The bending blade of a rebar bender is a wear part, and this holder carries it on the turning disc, which is structural steel, 160 mm across and 26 mm thick. From the disc's axis and top face, the disc's rim has a notch with its corner 4 mm left and 52 mm behind, open to the right and the back, with a 10 mm relief hole in that corner and a 10 mm weld bevel along the top of its front side; the blade's back lies in that same plane 52 mm behind, from 4 mm left to 76 mm right and from 1 to 85 mm up, with its lower edge bevelled by 8 mm to clear the holder's upper weld, and its three M8 screws, at 36 mm right and 64 mm up and at 17 and 55 mm right and 28 mm up, reach 14.5 mm past its back. A 20 mm bar pushes the blade backward with 9 kN (535 N m at 60 mm), 10 mm above the disc; fixed parts allow a swing of 101 mm radius and begin again 36 mm below the disc's top, and 800 holders are needed a year.

The bar tries to push the blade away from the disc, so its holder has to be one solid piece with the disc while the blade stays removable. I use a block of S355, sawn from flat bar, that passes down through the notch and is welded above and below.

It is 115 mm high: 7 mm stand out under the disc for the lower weld, 26 mm lie in the notch and 82 mm back the blade almost to its top.

The inner end is 27 mm thick, which uses the notch's short side nearly out to the rim. Left square, the outer rear corner would sweep a radius of 103 mm and strike the fixed parts. The back therefore slopes to 12 mm at the outer end, and the sweep drops to 92 mm. At the outermost screw there are still 16 mm of metal for its 14.5 mm of thread.

The three M8 threads go right through.

The model, in CadQuery:

```python
"""Blade holder.

The origin is its lower front corner at the inner end: 4 mm left of the disc's axis,
52 mm behind it and 33 mm below the disc's top. X runs right, Y back and Z up.
WORK_Z is the height of the disc's top above the floor.
"""

import cadquery as cq

WORK_Z = 805
DISC_T = 26
BLADE_Z = WORK_Z + 1
DISC_BLADE_SCREWS = [(40, 63), (21, 27), (59, 27)]
HOLDER, HOLDER_H = [(0, 0), (70, 0), (70, 12), (30, 27), (0, 27)], 115  # its plan behind the blade
HOLDER_Z = WORK_Z - DISC_T - 7

result = (
    cq.Workplane("XY")
    .polyline(HOLDER)
    .close()
    .extrude(HOLDER_H)
    .copyWorkplane(cq.Workplane("XZ"))
    .pushPoints([(x, BLADE_Z - HOLDER_Z + z) for x, z in DISC_BLADE_SCREWS])
    .hole(8)  # M8
)
```
